- Output of a robot's elbow joint: takes the torque from the gear to the next link. Peak 459 N m. One a robot, 300 a year.
- Datum: the gear's output face; distances run outward from it.
- Gear: ring Ø110, to be centred, with twelve M6 threads on a 97 circle, the first at 15°. Its screws are class 12.9, tightened to 15 kN.
- A lip seal runs on this part at Ø122, between 1 and 9.
- The motor shaft's nose, Ø30, ends at 8. It needs a 30 x 42 x 7 seal round it, since there is grease behind.
- A tube with a Ø19.97 journal is held on the axis from 10 to 21.
- Next link: socket Ø116.06, its face at 10. Holes for radial M6 screws at 18.5, every 30° except at 0°, where there is a 6 mm keyway.

The screw heads decide the material. An M6 head in a 6.6 mm hole presses on about 44 mm², so 15 kN means 340 MPa. 6061 would yield; 7075-T6 does not. Twelve screws then carry 12 x 15 kN x 0.12 x 0.0485 m = 1050 N m by friction, over twice the peak.

All the diameters must share one axis, so it is a turned part. A shallow rim fits over the gear's ring, and the plate in front of it carries the 122 mm seal track on its outside. Bare aluminium is too soft for the lip, which would wear a groove into it, so the track is hard-anodised, 0.03 mm thick, and polished. Half of that layer grows outward, so the track is turned to 121.97 mm and comes out at 122; the rest is masked and stays bare. Inside are the seat for the nose seal and an 11 mm long bore for the tube.

The spigot is 116 mm, 17 long. The gear screws sink into it through 11 mm counterbores, down to a 10 mm web. The eleven radial M6 threads stand midway between these, which leaves 4 mm of metal. The key pin sits at 0°.

CAD program (CadQuery, mm):

```python
"""Medium output flange. The gear's output face lies at z = -55, and outward is -z."""

import math
import cadquery as cq

FIT = 0.06

# One size of joint module. z runs along its axis from the gear's seat toward the cap.
# J3: size 32 gear; the motor gives 2.7 N m at 3200 rpm
spline = 110
out_circle, out_screw, count = 97, 6, 12
flange, plate, web = 122, 10, 10
spigot, spigot_l, recess = 116, 17, 72
radial, radials, clock = 6, 12, 15
key_pin = (6, 12)
tube_seat, tube_bearing = 11, (20, 27, 4)
nose_seal = (30, 42, 7)

z_spline = -55
z_out = z_spline - plate
z_nose = z_spline - 1 - nose_seal[2]
z_tube = z_nose - 2 - tube_seat
end = z_out - spigot_l

PITCH = {6: 1}
CLEARANCE = {6: 6.6}
COUNTERBORE = {6: 11}
POINT = 0.3


def radial_tool(points):
    """A turned cutter that enters the spigot at angle 0; points are (depth, radius)."""
    return (
        cq.Workplane("XZ", origin=(spigot / 2, 0, z_out - spigot_l / 2))
        .polyline([(-depth, r) for depth, r in points])
        .close()
        .revolve(360, (0, 0), (1, 0))
    )


def tapped(m, length):
    """A thread; the drill goes three pitches further."""
    d = m - PITCH[m]
    depth = length + 3 * PITCH[m]
    return radial_tool([(0, 0), (0, m / 2), (length, m / 2), (length, d / 2), (depth, d / 2), (depth + POINT * d, 0)])


def dowel_seat(d, depth):
    """Reamed, for a dowel that is pressed in."""
    r = (d - 0.02) / 2
    return radial_tool([(0, 0), (0, r), (depth, r), (depth + POINT * (d - 0.2), 0)])


def chamfered(points):
    """Corners (r, z), or (r, z, c) with a chamfer of c."""
    out = []
    for before, (r, z, *c), after in zip(points[-1:] + points, points, points[1:] + points[:1]):
        for other in (before, after) if c else ():
            k = c[0] / math.dist(other[:2], (r, z))
            out.append((r + (other[0] - r) * k, z + (other[1] - z) * k))
        out += [] if c else [(r, z)]
    return out


def radial_angles():
    """The screws round a spigot; its key pin stands at 0, between two of them or in the place of one."""
    first = 180 / radials - clock
    return [a for a in (first + 360 * k / radials for k in range(radials)) if a]


def abutment(bearing):
    """The bore of a shoulder that bears on a bearing's outer ring only."""
    return bearing[1] / 2 - 0.2 * (bearing[1] - bearing[0])


def flange_profile():
    back, tube, nose = z_spline + plate / 3, tube_bearing[0] / 2, nose_seal[1] / 2
    return [
        (tube, z_tube),
        (recess / 2, z_tube),
        (recess / 2, end, 0.5),
        (spigot / 2, end, 0.8),
        (spigot / 2, z_out),
        (flange / 2, z_out, 0.5),
        (flange / 2, back, 0.3),
        ((spline + FIT) / 2, back, 0.5),
        ((spline + FIT) / 2, z_spline),
        (nose, z_spline, 0.5),
        (nose, z_nose),
        (abutment(nose_seal), z_nose),
        (abutment(nose_seal), z_nose - 2),
        (tube, z_nose - 2, 0.15),
    ]


def output_flange():
    """Screwed to the circular spline; carries the centre tube, and the seal round the shaft's nose."""
    part = (
        cq.Workplane("XZ")
        .polyline(chamfered(flange_profile()))
        .close()
        .revolve(360, (0, 0), (0, 1))
        .faces("<Z")
        .workplane(origin=(0, 0, end))
        .polarArray(out_circle / 2, 180 / count, 360, count)
        .cboreHole(CLEARANCE[out_screw], COUNTERBORE[out_screw], z_spline - web - end)
    )

    thread = tapped(radial, 11)
    for a in radial_angles():
        part = part.cut(thread.rotate((0, 0, 0), (0, 0, 1), a))
    return part.cut(dowel_seat(*key_pin))


# The 122 mm seal track is drawn at its finished size, hard-anodised and polished.
result = output_flange()
```
